This part joins a robot hand to an arm or a desk stand. Take the centre of its mounting face as datum, with z into the hand and the palm facing -y. The arm or stand holds it with four M3 screws on a 20 mm square, which reach 5 mm in. On the other face sits the hand's cast foot, which has M3 threads at (-11.5, 0), (11.5, 0) and (0, -11.5) and a central spigot of 11.94 mm, 1.5 mm long. Nothing may stand proud of the mounting face. The hand's plastic shells close round the part with a 36.2 mm bore. Four fingertips pressing with 33 N each, about 160 mm up, load it with 21 N m, and up to 300 N may pull along z. It is used indoors, and 2,000 are needed a year.

A round part with two flat faces suits turning, so it is a 6061-T6 disc, then drilled and tapped from the mounting face. The diameter is 36 mm, which leaves 0.1 mm all round inside the shells. A 12 mm bore centres the foot's spigot.

Thickness follows from the screws. Three M3 heads, 3 mm high, must disappear below the mounting face, so their counterbores are 3.2 mm deep. At 6 mm thick, 2.8 mm of metal stays under each head. The four M3 threads run right through, so the arm's screws use their full 5 mm. The counterbores leave 2.5 mm to the bore and 3.5 mm to the rim. When the fingers press, the hand tilts back, and the screw at y = -11.5 stands on the side that lifts. Edges have 0.4 mm chamfers.

CAD program (build123d, mm):

```python
"""Wrist flange."""

from build123d import *

MOUNT_SQUARE, SCREW_GRIP, M3_CLEAR, M3_SINK = 20, 3, 3.4, 6
FLANGE_D, FLANGE_T, FLANGE_BORE, FLANGE_CHAMFER = 36, 6, 12, 0.4
FOOT_SCREWS = [(-11.5, 0), (11.5, 0), (0, -11.5)]

with BuildPart() as flange:
    Cylinder(FLANGE_D / 2, FLANGE_T, align=(Align.CENTER, Align.CENTER, Align.MIN))
    Hole(FLANGE_BORE / 2)
    chamfer(flange.edges().filter_by(GeomType.CIRCLE), FLANGE_CHAMFER)
    with GridLocations(MOUNT_SQUARE, MOUNT_SQUARE, 2, 2):
        Hole(3 / 2)  # M3
    with Locations(*(Pos(x, y, 0) * Rot(180, 0, 0) for x, y in FOOT_SCREWS)):
        CounterBoreHole(M3_CLEAR / 2, M3_SINK / 2, FLANGE_T - SCREW_GRIP + 0.2)

result = flange.part
```
